One of two pistons that drive a slide in a 32 mm bore, this part presses on a central yoke with up to 965 N. Distances are outward from the yoke's end face, a ring 30 mm outside and 22 mm inside with a 0.5 mm lead-in, open at the top. A 4 mm cross pin lies 6.5 mm inside it. At the end of the stroke the cylinder cover stands 57 mm out, and its 11.8 mm boss reaches 26 mm toward the yoke. The piston carries a 12 mm wide wear ring for a 29 mm floor, a rubber U-cup for a groove 24 mm across and 6 mm wide, and a cushion seal, 17.2 mm across and 4.5 mm wide, that needs 0.4 mm radial and 0.5 mm axial float. A seal belt 11.9 mm wide leaves the bore's top 21 mm out and dives into the yoke. We need 6,000 a year.

Nearly every surface is round, so I turn the piston from 6061-T6 bar and mill only the belt's path.

Air always presses it toward the yoke. A shoulder from 22 to 30 mm takes that push: about 240 mm² of contact is left beside the lead-in and the belt's path, so 965 N gives 4 MPa. The cross pin keeps the piston from trailing off or turning.

A 13 mm wide ramp at 15 degrees lets the belt down into the yoke. It runs out before the wear ring's groove, so ring and seal keep a full circle.

The land behind the U-cup is 31 mm across and leaves a gap of only 0.5 mm for the rubber to bridge. The front hole is 27.5 mm deep; the boss enters 25.5 mm, which leaves 2 mm. The cushion seal's groove is 18 mm across and 5 mm wide, for the float asked. Between it and the U-cup's groove, 3 mm of metal remains.

The model, in CadQuery:

```python
"""Piston. On the y axis, at its distance from the yoke's middle; the yoke's end face lies at y = 40."""

import math
import cadquery as cq

yoke_d = 30
yoke_half = 40
socket_d = 22
socket_depth = 13
belt_way_w = 13
pin_d = 4
pin_y = 33.5
piston_end, piston_land_d, piston_land_y = 96.5, 31, 65
wear_y = 68
wear_w = 12
wear_groove_d = 29
seal_y = 85
seal_groove_w = 6
seal_groove_d = 24
cushion_bore_d, cushion_bore_depth, cushion_mouth_d = 13.5, 27.5, 15.5
cushion_y = 89.5
cushion_groove_w = 5
cushion_groove_d = 18
ramp_z, ramp_angle = 6.3, 15  # where the belt dives into the yoke


def piston_outline():
    """(radius, length) corners of the outside, from the stub to the front."""
    stub, land, body, start = socket_d / 2 - 0.02, piston_land_d / 2, yoke_d / 2, yoke_half - socket_depth
    wear_end, seal_end = wear_y + wear_w + 0.2, seal_y + seal_groove_w
    return [(stub - 0.5, start), (stub, start + 0.5), (stub, yoke_half), (body, yoke_half), (body, piston_land_y), (land, piston_land_y + 1),
            (land, wear_y), (wear_groove_d / 2, wear_y), (wear_groove_d / 2, wear_end), (land, wear_end), (land, seal_y),
            (seal_groove_d / 2, seal_y), (seal_groove_d / 2, seal_end), (body, seal_end), (body, piston_end - 1.5), (body - 1.5, piston_end)]


start, floor, groove_end = yoke_half - socket_depth, piston_end - cushion_bore_depth, cushion_y + cushion_groove_w
mouth, groove, bore = cushion_mouth_d / 2, cushion_groove_d / 2, cushion_bore_d / 2
inside = [(mouth + 0.5, piston_end), (mouth, piston_end - 0.5), (mouth, groove_end), (groove, groove_end), (groove, cushion_y),
          (bore, cushion_y), (bore, floor), (0, floor - bore / math.tan(math.radians(59))), (0, start)]

belt_way = (
    cq.Workplane("XY")
    .box(belt_way_w, 90, 20, centered=(True, True, False))
    .rotate((0, 0, 0), (1, 0, 0), ramp_angle)
    .translate((0, start, ramp_z))
)
pin_hole = cq.Workplane("YZ").center(pin_y, 0).circle(pin_d / 2).extrude(socket_d, both=True)

result = (
    cq.Workplane("XY")
    .polyline(piston_outline() + inside)
    .close()
    .revolve(360, (0, 0, 0), (0, 1, 0))
    .cut(belt_way)
    .cut(pin_hole)
)
```
